Behind the front shell of a bench centrifuge, one carrier holds the control board and the display; all positions count from the point where the knob's axis meets the board's back. The 96 x 22 mm board has M3 screw holes 34 mm to either side and 7 mm above and below, soldered pins behind, and a cable plug 15 mm to the right, while the 68 x 26 mm display has the middle of its back 23.5 mm up and 9.2 mm rearward and leans back 39 degrees. The shell offers two bosses for 2.9 mm tapping screws, facing down, 46.5 mm to either side, 22.5 mm up and 15.1 mm rearward; the 3,000 carriers a year must let the keys' play be set fore and aft, and take a 100 N push on the knob, for which a steel wall stands 22.1 mm rearward, from 0.5 mm above the axis upward.

The hard push on the knob decides this part. It acts about 22 mm below the two tabs that hang from the bosses, each 11 mm wide. Alone they would see 100 x 21.75 / 8.25 = 260 MPa, and soft sheet steel yields at around 200. So a 12 mm wide tongue folds back just above the knob's axis and ends 1 mm short of the steel wall. Once it touches, it takes at most 100 x 21.75 / 18.5 = 118 N, and its 5.2 mm high neck sees 118 x 5.2 / 4.5 = 136 MPa.

The tabs have slots of 3.2 x 4.4 mm, which let the carrier move 0.75 mm either way to set the keys. That is less than the tongue's gap, so the tongue stays free in normal use.

Four 4.2 mm holes take pressed-in posts that keep the board's soldered pins clear of the plate. The plate is open beside the tongue, where the plug sits. Its top folds back 39 degrees as a rest for the display, and slits part it from the tabs.

The bracket comes from one blank of 1.5 mm DC01, laser-cut, folded and zinc plated, with no tool to pay for.

CAD program (OpenSCAD, mm):

```openscad
// Panel bracket.
// Drawn with x to the right, y up and z to the front; its origin lies 63.5 mm below the brief's datum and 6 mm behind it.
// The places in the constants have y to the rear and z up instead, with the datum at [0, -97.1, 63.5].
// Only PANEL_HOLES count from the knob's axis, with y up; GUARD_CORNER is the steel wall's corner: x, y and radius.

$fn = 96;

WALL = 2.5;
DISPLAY_AT = [0, -94.7, 92.5];
DISPLAY_TILT = 39;
PANE = [66, 24, 1];
LCD = [68, 26, 4.5];
LCD_GAP = 0.7;
KNOB_Z = 63.5;
PCB_T = 1.6;
PANEL_Y = -98.7;
PANEL_POST = 4.5;
PANEL_HOLES = [for (x = [-34, 34], y = [-7, 7]) [x, y]];
CARRIER_T = 1.5;
CARRIER_TAB = [46.5, -82, 86];
TONGUE_Z = 66;
TONGUE_GAP = 1;
CARRIER_Y = PANEL_Y + PCB_T + PANEL_POST;
STEEL_T = 2;
GUARD_CORNER = [65, -73, 50];
eps = 0.1;

function k_factor(t, r) = r <= t ? 0.38 : r <= 3 * t ? 0.43 : 0.5;
function bend_zone(t, r, angle = 90) = angle * PI / 180 * (r + k_factor(t, r) * t);
function mirrored(half) =
    concat(half, [for (i = [len(half) - 1 : -1 : 0]) [-half[i][0], half[i][1]]]);

// A square bend: its line in the flat, and a flap's place in the flat less its distance from the bend's outer face.
function bend_line(outside, t) = outside - 2 * t + bend_zone(t, t) / 2;
function flap_place(outside, t) = outside - 4 * t + bend_zone(t, t);

tab = bend_line(CARRIER_TAB[2], CARRIER_T);
reach = flap_place(CARRIER_TAB[2], CARRIER_T);
tongue = bend_line(-TONGUE_Z, CARRIER_T);
toe = flap_place(-TONGUE_Z, CARRIER_T);
tip = -toe - (GUARD_CORNER[1] - STEEL_T - TONGUE_GAP - CARRIER_Y);
eye = reach + CARRIER_TAB[1] - CARRIER_Y;

display_depth = WALL + PANE[2] + LCD_GAP + LCD[2];
back_y = DISPLAY_AT[1] + display_depth * cos(DISPLAY_TILT);
back_z = DISPLAY_AT[2] - display_depth * sin(DISPLAY_TILT);
crease = back_z + (CARRIER_Y - back_y) / tan(DISPLAY_TILT);
rest = crease - 2 * CARRIER_T * tan(DISPLAY_TILT / 2)
     + bend_zone(CARRIER_T, CARRIER_T, DISPLAY_TILT) / 2;

half = [
    [6, tip], [6, 72], [22, 72], [22, 52], [40, 52], [52, 72],
    [52, eye + 5], [41, eye + 5], [41, 77], [38, 77], [38, rest + 17]
];

module round_corners(r) {
    offset(r = -r) offset(delta = r)
        offset(r = r) offset(delta = -r)
            children();
}

// Flat in (x, y); the display's back rest, two slotted tabs and a tongue fold to the rear.
// A hard push on the knob sets the tongue on the steel wall.
module carrier_flat() {
    difference() {
        round_corners(1.2)
            difference() {
                polygon(mirrored(half));
                // they set the play of the keys
                for (s = [-1, 1])
                    translate([s * CARRIER_TAB[0], eye])
                        square([3.2, 4.4], center = true);
            }
        for (p = PANEL_HOLES)
            translate([p[0], KNOB_Z + p[1]])
                circle(d = 4.2);
    }
}

// The part of the flat above y, between x0 and x1.
module beyond(x0, x1, y) {
    translate([x0 - 0.1, y])
        square([x1 - x0 + 0.2, 50]);
}

// A point at radius s and angle a of a bend, moved on by d along the sheet.
function bend_point(s, a, d = 0) = s * [sin(a), cos(a)] + d * [cos(a), -sin(a)];

module bend_section(t, r, angle) {
    n = 32;
    polygon(concat(
        [bend_point(r + t, 0, -eps)],
        [for (i = [0 : n]) bend_point(r + t, angle * i / n)],
        [bend_point(r + t, angle, eps), bend_point(r, angle, eps)],
        [for (i = [n : -1 : 0]) bend_point(r, angle * i / n)],
        [bend_point(r, 0, -eps)]
    ));
}

// Folds down what lies above the line y of a flat, between x0 and x1, round a radius of t.
module flap(x0, x1, y, angle, t = CARRIER_T) {
    zone = bend_zone(t, t, angle);
    root = y - zone / 2;
    translate([0, root, -t]) {
        translate([x0, 0, 0])
            rotate([90, 0, 90])
                linear_extrude(x1 - x0)
                    bend_section(t, t, angle);
        rotate([-angle, 0, 0])
            translate([0, -root - zone, t])
                linear_extrude(t)
                    intersection() {
                        children();
                        beyond(x0, x1, root + zone);
                    }
    }
}

module carrier() {
    square_zone = bend_zone(CARRIER_T, CARRIER_T);
    rest_zone = bend_zone(CARRIER_T, CARRIER_T, DISPLAY_TILT);

    linear_extrude(CARRIER_T)
        difference() {
            carrier_flat();
            beyond(-38, 38, rest - rest_zone / 2);
            beyond(41, 52, tab - square_zone / 2);
            beyond(-52, -41, tab - square_zone / 2);
            mirror([0, 1]) beyond(-6, 6, tongue - square_zone / 2);
        }

    flap(-38, 38, rest, DISPLAY_TILT) carrier_flat();
    flap(41, 52, tab, 90) carrier_flat();
    flap(-52, -41, tab, 90) carrier_flat();
    mirror([0, 1, 0])
        flap(-6, 6, tongue, 90)
            mirror([0, 1]) carrier_flat();
}

carrier();
```
